- Supports a cable drum at the end where its wires come out, and turns a slip ring.
- Datum: the hub's seating face, on the drum axis; outward is positive.
- Inward: a 2 mm plate with a 28.4 mm hole, then a plastic flange 22 mm thick with a 28.2 mm bore. Three M6 bolts on a 25 mm radius go through both.
- It is lowered through a slot 30 mm wide in a support that ends 23 mm out.
- Bearing: 20 mm bore, inner ring from 25 to 47 mm.
- Slip ring rotor: 7.9 mm across, its end at 53.9 mm. A silicone tube of 7 × 11 mm, 20 mm long, links it to the hub and takes up run-out.
- Eight wires, a 3.5 mm bundle, pass from drum to rotor.
- Load: 60 N. Damp air.
- 12 per year.

The wires must go through the axis, so the journal has to be hollow. I turn the hub from 6061, with an 8 mm bore from end to end, which passes the 3.5 mm bundle easily.

At the outer end the bore opens to 10.5 mm for 8 mm. The 11 mm silicone tube pushes in and grips by its own squeeze. That turns the rotor, whose torque is small, without forcing it into line.

The hub ends at 49 mm: 2 mm past the bearing and about 5 mm short of the rotor. Round the tube's seat the 19.98 mm journal still has 4.7 mm of wall.

A 28 mm spigot reaches 10 mm inward, through the plate and 8 mm into the flange, which centres the drum. The boss is also 28 mm, to pass the slot, and steps down at 25 mm against the bearing. A 66 mm flange, 5 mm thick, takes the three bolts.

The part in FreeCAD (millimetres):

```python
"""Slip ring hub."""

import math

import FreeCAD as App
import Part
from FreeCAD import Vector

CLEAR = {3: 3.4, 4: 4.5, 5: 5.5, 6: 6.6, 8: 9.0}
LEAD_IN = 0.5
SHEET_T = 2
FRAME_U = 192
FLANGE_T = 22
DRUM_W = 290
TIE_RODS = 3
FLANGE_U = DRUM_W / 2 + FLANGE_T
HUB_U = {1: FLANGE_U, -1: FLANGE_U + SHEET_T}
REEL_HUB_D, REEL_HUB_T, REEL_HUB_SCREW_R, SPIGOT_D, SPIGOT_L = 66, 5, 25, 28, 10
JOURNAL_D, JOURNAL_END, WIRE_BORE = 20, 218, 8
COUPLING_SEAT_D = 10.5
COUPLING_SEAT_L = 8


def polyline(corners):
    """Straight edges through (radius, z) in the XZ plane."""
    return Part.makePolygon([Vector(r, 0, z) for r, z in corners]).Edges


def hub_profile(end):
    """z = 0 is the face toward the drum's flange."""
    journal, shoulder = JOURNAL_D / 2 - 0.01, FRAME_U - FLANGE_U
    spigot, flange = SPIGOT_D / 2, REEL_HUB_D / 2
    bore, seat = WIRE_BORE / 2, COUPLING_SEAT_D / 2
    root = 2  # fillet radius between flange and shoulder
    mid = root * (1 - math.sqrt(0.5))

    lower = polyline([(bore, -SPIGOT_L), (spigot - LEAD_IN, -SPIGOT_L), (spigot, LEAD_IN - SPIGOT_L), (spigot, 0),
                      (flange, 0), (flange, REEL_HUB_T - LEAD_IN), (flange - LEAD_IN, REEL_HUB_T),
                      (spigot + root, REEL_HUB_T)])
    fillet = Part.Arc(Vector(spigot + root, 0, REEL_HUB_T),
                      Vector(spigot + mid, 0, REEL_HUB_T + mid),
                      Vector(spigot, 0, REEL_HUB_T + root)).toShape()
    upper = polyline([(spigot, REEL_HUB_T + root), (spigot, shoulder), (journal, shoulder),
                      (journal, end - LEAD_IN), (journal - LEAD_IN, end),
                      (seat + LEAD_IN, end), (seat, end - LEAD_IN), (seat, end - COUPLING_SEAT_L),
                      (bore, end - COUPLING_SEAT_L), (bore, -SPIGOT_L)])
    return Part.Face(Part.Wire(lower + [fillet] + upper))


RING_HUB_L = JOURNAL_END - HUB_U[-1]

hub = hub_profile(RING_HUB_L).revolve(Vector(0, 0, 0), Vector(0, 0, 1), 360)

for i in range(TIE_RODS):
    angle = 2 * math.pi * i / TIE_RODS
    position = Vector(REEL_HUB_SCREW_R * math.cos(angle), REEL_HUB_SCREW_R * math.sin(angle), -1)
    hub = hub.cut(Part.makeCylinder(CLEAR[6] / 2, REEL_HUB_T + 2, position))

result = hub
Part.show(result)
```
